Between an air valve's body and its end cap, this block encloses the spring pack that centres the spool, and 50,000 are needed a year. Measured from the body's joint face, the body's 17.92 mm spigot reaches in 3 mm and is one seat for the pack; the other seat must stand at 20 mm, hold a 15 mm holder flange against 24 N, and let a 12 mm clip on the spool pass through. The cap, 22 x 35 like the body, joins at 19 mm with an 18 mm bore that needs centring, two M3 screws run through at y/z -4.6/12.2 and 7.5/-13.5 from the axis, and air behind the cap's piston must reach a notch in the cap's joint face on the -y side.

Two seats 17 mm apart set the spool's middle position, so the register, the room and its step are bored from the body side in one holding. The room is 15.5 mm in diameter, which clears the 15 mm flange. It ends at 20 mm in a step with a 13.2 mm opening: the 12 mm clip passes with 0.6 mm all round, and the flange still bears on a ring 0.9 mm wide.

The register is 18 mm by 3.2 deep, so the body's 3 mm spigot never bottoms and the joint faces close. At the far end a 17.92 mm spigot, 3 long, centres the cap. A flat on it, 8.5 mm from the axis on the -y side, leaves a 0.5 mm gap for the breathing air.

The outline matches its neighbours and does not change along the length, so the block is sawn from extruded 6061-T6 and painted. The M3 screws pass through 3.4 mm holes.

The model, in CadQuery:

```python
"""Spring housing. Origin on the face that meets the body; +x points away from it."""

import cadquery as cq

WIDTH = 22
HEIGHT = 35
EDGE_R = 1
HOUSING_L = 19
CYLINDER_D = 18
MOUTH_L = 1
MOUTH_H = 0.35
SPIGOT_D, SPIGOT_L = CYLINDER_D - 0.08, 3  # centres the cap; the body's spigot is the same size
VENT_FLAT = 8.5  # from the axis to the flat that lets air past a spigot
ROOM_D, ROOM_L, PASSAGE_D, REGISTER_L = 15.5, 17, 13.2, SPIGOT_L + 0.2
LOWER_SCREW = (7.5, -13.5)  # y, z
UPPER_SCREW = (-4.6, 12.2)  # further in, so that its thread clears a mounting hole in the body
SCREWS = [UPPER_SCREW, LOWER_SCREW]
CLEAR_D = 3.4


def spigot():
    """Stands on z = 0, with its flat toward -x."""
    beyond_flat = (
        cq.Workplane("YZ", origin=(-VENT_FLAT, 0, 0))
        .rect(2 * SPIGOT_D, 4 * SPIGOT_L)
        .extrude(-SPIGOT_D)
    )
    return cq.Workplane("XY").circle(SPIGOT_D / 2).extrude(SPIGOT_L).cut(beyond_flat)


def cylinder_bore(depth):
    """The bore that takes a spigot, with its lead-in, from x = 0."""
    r = CYLINDER_D / 2
    return (
        cq.Workplane("XY")
        .polyline([(0, 0), (depth, 0), (depth, r), (MOUTH_L, r), (0, r + MOUTH_H)])
        .close()
        .revolve(360, (0, 0, 0), (1, 0, 0))
    )


boss, register = spigot(), cylinder_bore(REGISTER_L)
outer_end = cq.Plane(origin=(HOUSING_L, 0, 0), xDir=(0, 1, 0), normal=(1, 0, 0))
screw_holes = cq.Workplane("YZ").pushPoints(SCREWS).circle(CLEAR_D / 2).extrude(HOUSING_L)

housing = (
    cq.Workplane("YZ")
    .rect(WIDTH, HEIGHT)
    .extrude(HOUSING_L)
    .edges("|X")
    .fillet(EDGE_R)
    .cut(screw_holes)
    .union(cq.Workplane(obj=boss.val().moved(cq.Location(outer_end))))
    .cut(register)
    .faces("<X")
    .workplane(origin=(0, 0, 0))
    .cboreHole(PASSAGE_D, ROOM_D, SPIGOT_L + ROOM_L)
)

result = housing
```
